Design the soft bumper for the nose of an indoor robot that weighs 103 kg laden and drives at up to 0.8 m/s. A touch must close the contact strip behind it; the controls then brake. Heights are from the floor, x ahead of the axle line.

The cover behind it stands at x 260 in the middle and sweeps back to about 183 at 222 mm to either side. The strip on it is 2 mm thick, at heights 47 to 59, and must not be pressed at rest.

The floor plate's underside is at 42. It has M5 threads at x 238, y ±60, and x 190, y ±198. In each goes a flanged steel sleeve, 8 mm across and 6 mm long, with a 13 mm flange. Behind the bumper two casters swivel about x 163, y ±128, and sweep 48 mm all round. Screw heads 8.5 mm across and 5 mm high stand under the plate at x 154, y ±192, and at x 216, y ±97.5.

Side covers reach forward to x 188 at height 69, with their inner faces at least 228 mm from the middle. Stay above 20 mm and behind x 300. The covers scatter by about a millimetre. Volume: 3,000 a year.

The strip needs a steady small gap, yet the parts round it scatter by a millimetre. So the bumper locates itself on the cover, not on its screws.

Its top lip, above height 64, touches the cover. Below the lip the foam is hollowed 2.5 mm deep: 2 mm for the strip and 0.5 mm of air. The screw holes are slots with 1.5 mm of play each way, so the bumper is pushed home against the cover and then tightened. Its floor is 6.6 mm thick at the screws, and the 6 mm sleeves squeeze it by 0.6 mm.

It is polyurethane foam, moulded to shape with its own skin. A loose core forms the room under the lip and leaves to the rear.

The section runs from height 23 to 69 and reaches x 276, which puts about 13 mm of foam ahead of the strip. That signals a touch; it cannot absorb a full-speed impact. The ends run back to x 161 under the plate, inside the side covers. The screw heads there reach x 158.25, which leaves 2.75 mm, and 1.75 mm where the cover stands a millimetre back. With ends at x 158 the inner corner of each would run 0.2 mm into a head, and 1.2 mm with the cover back.

The part in FreeCAD (millimetres):

```python
"""Bumper. Here x points to the rear, so the brief's x 260 is -260; z is the height from the floor."""

import math
import FreeCAD as App
import Part
from FreeCAD import Vector

DRAFT = 1
CHIN_ROWS = [(0, 256, 24), (62, 260, 20), (141, 266, 2), (170, 268, 0)]  # z, reach ahead of the axle, tuck at the corners
FRONT_SWEEP, FRONT_HALF = 57, 222
BUMPER_SCREWS = [(x, s * y) for x, y in ((-238, 60), (-190, 198)) for s in (-1, 1)]  # from below
SLEEVE = (8, 6, 13, 1)  # diameter and length of the steel sleeves in the bumper, and of their flanges
BUMPER_FLOOR, BUMPER_PLAY = 6.6, 1.5  # it slides on the sleeves until its lip meets the front cover; their flanges then squeeze its floor
BUMPER_LIP_Z, STRIP_GAP = 64, 0.5  # the lip sets the foam's distance from the contact strip
STRIP_T = 2
BUMPER_ROWS = [(23, 267, 222), (26, 272, 225), (32, 275, 227), (41, 276, 227.5), (53, 275, 227), (63, 272, 227), (69, 268, 227)]  # z, reach, half width
BUMPER_END_X, BUMPER_TOE_X = -161, -185  # where it ends under the plate, clear of the screw heads at -158.25, and beside the front cover
PLATE_Z = 42


def steps(first, last, count):
    return [first + (last - first) * k / (count - 1) for k in range(count)]


def between(rows, at):
    """The values of a table at any place of its first column, on curves that never overshoot the rows."""
    k = min(max(sum(row[0] <= at for row in rows) - 1, 0), len(rows) - 2)
    rate = lambda i: [(b - a) / (rows[i + 1][0] - rows[i][0]) for a, b in zip(rows[i], rows[i + 1])]
    slope = lambda i: [2 * p * q / (p + q) if p * q > 0 else 0 for p, q in zip(rate(max(i - 1, 0)), rate(min(i, len(rows) - 2)))]
    h = rows[k + 1][0] - rows[k][0]
    t = (at - rows[k][0]) / h
    return [(1 + 2 * t) * (1 - t) ** 2 * a + t * (1 - t) ** 2 * h * p + t * t * (3 - 2 * t) * b + t * t * (t - 1) * h * q
            for a, b, p, q in zip(rows[k], rows[k + 1], slope(k), slope(k + 1))][1:]


def block(x, y, z):
    """A box between two values of x, of y and of z."""
    return Part.makeBox(*(abs(b - a) for a, b in (x, y, z)), Vector(min(x), min(y), min(z)))


def rounded(points, radii):
    """A polygon with one radius for each corner."""
    corners, runs = [Vector(*p) for p in points], []
    for k, (here, r) in enumerate(zip(corners, radii)):
        back, on = (corners[k - 1] - here).normalize(), (corners[(k + 1) % len(corners)] - here).normalize()
        half = back.getAngle(on) / 2
        reach = r / math.tan(half)
        runs.append((here + back * reach, here + (back + on).normalize() * (r / math.sin(half) - r), here + on * reach))
    edges = []
    for run, following, r in zip(runs, runs[1:] + runs[:1], radii):
        edges += [Part.Arc(*run).toShape()] if r else []
        edges.append(Part.makeLine(run[2], following[0]))
    return Part.Wire(edges)


def swept(grid, to):
    """All that lies between a free-form face through rows of points and a plane across x."""
    def section(row):
        a, b = (Vector(to, p.y, p.z) for p in (row[0], row[-1]))
        curve = Part.BSplineCurve()
        curve.interpolate(Points=row, Parameters=[float(k) for k in range(len(row))])
        return Part.Wire([curve.toShape(), Part.makeLine(row[-1], b), Part.makeLine(b, a), Part.makeLine(a, row[0])])
    return Part.makeLoft([section(row) for row in grid], True, False, False, 8)


def slot(at, play, d, depth, draft=0):
    """A hole down from a point that lets its screw move along x by that play each way; it widens by the draft."""
    r = d / 2
    wide = r + depth * math.tan(math.radians(draft))
    up, side = Vector(0, 0, 1), Vector(play, 0, 0)
    start, foot = at - side, at - side - up * depth
    profile = Part.makePolygon([start + Vector(0, -r, 0), start + Vector(0, r, 0),
                                foot + Vector(0, wide, 0), foot + Vector(0, -wide, 0), start + Vector(0, -r, 0)])
    middle = Part.Face(profile).extrude(side * 2)
    ends = []
    for base, turn in ((foot, 90), (foot + side * 2, -90)):
        ends.append(Part.makeCone(wide, r, depth, base, up, 180).rotated(base, up, turn))
    return middle.multiFuse(ends).removeSplitter()


def plan(u):
    return 0.3 * u ** 2 + 0.7 * u ** 6


def chin_x(y, z):
    """A leaning wall that tucks in at its corners."""
    (reach, tuck), u = between(CHIN_ROWS, z), y / FRONT_HALF
    return FRONT_SWEEP * plan(u) + tuck * u ** 10 - reach


def under(face, y, z, depth):
    """The x of the face that lies depth behind another, measured square to it."""
    return face(y, z) + depth * math.hypot(1, face(y + 0.5, z) - face(y - 0.5, z), face(y, z + 0.5) - face(y, z - 0.5))


def spread(half, count):
    return [half * math.sin(1.15 * u) / math.sin(1.15) for u in steps(-1, 1, count)]


def chin_body(sink=0.0):
    return swept([[Vector(under(chin_x, y, z, sink), y, z) for y in spread(236, 29)] for z in steps(10, 170, 7)], sink)


def bumper_outline(z, reach, half):
    depth = reach + BUMPER_END_X
    points = [Vector(BUMPER_END_X - depth * abs(math.cos(t)) ** 0.66, half * math.copysign(abs(math.sin(t)) ** 0.66, t), z) for t in (math.pi / 2 * math.sin(math.pi / 2 * u) * 0.6 + math.pi / 2 * u * 0.4 for u in steps(-1, 1, 25)) if abs(t) > 0.3 or abs(t) < 1e-9]
    curve = Part.BSplineCurve()
    curve.interpolate(points)
    return Part.Wire([curve.toShape(), Part.makeLine(points[-1], points[0])])


def make_bumper():
    bumper = Part.makeLoft([bumper_outline(*row) for row in BUMPER_ROWS], True, False, False, 8)
    bumper = bumper.cut(chin_body(-0.03).common(block((-300, 0), (-230, 230), (PLATE_Z, 80))))
    bumper = bumper.cut(chin_body(-STRIP_T - STRIP_GAP).common(block((-300, 0), (-230, 230), (PLATE_Z, BUMPER_LIP_Z))))  # room for the contact strip, under the lip
    bumper = bumper.cut(block((BUMPER_TOE_X, 0), (-235, 235), (PLATE_Z, 80)))
    bumper = bumper.cut(Part.Face(rounded([(-226, -188, 0), (-140, -194, 0), (-140, 194, 0), (-226, 188, 0)], [62, 0, 0, 62])).extrude(Vector(0, 0, 60)))
    for sunk, d in ((0, SLEEVE[0]), (BUMPER_FLOOR, SLEEVE[2])):
        for x, y in BUMPER_SCREWS:
            bumper = bumper.cut(slot(Vector(x, y, PLATE_Z - sunk), BUMPER_PLAY, d + 0.6, 20, DRAFT))
    return bumper.removeSplitter()


result = make_bumper()
Part.show(result)
```
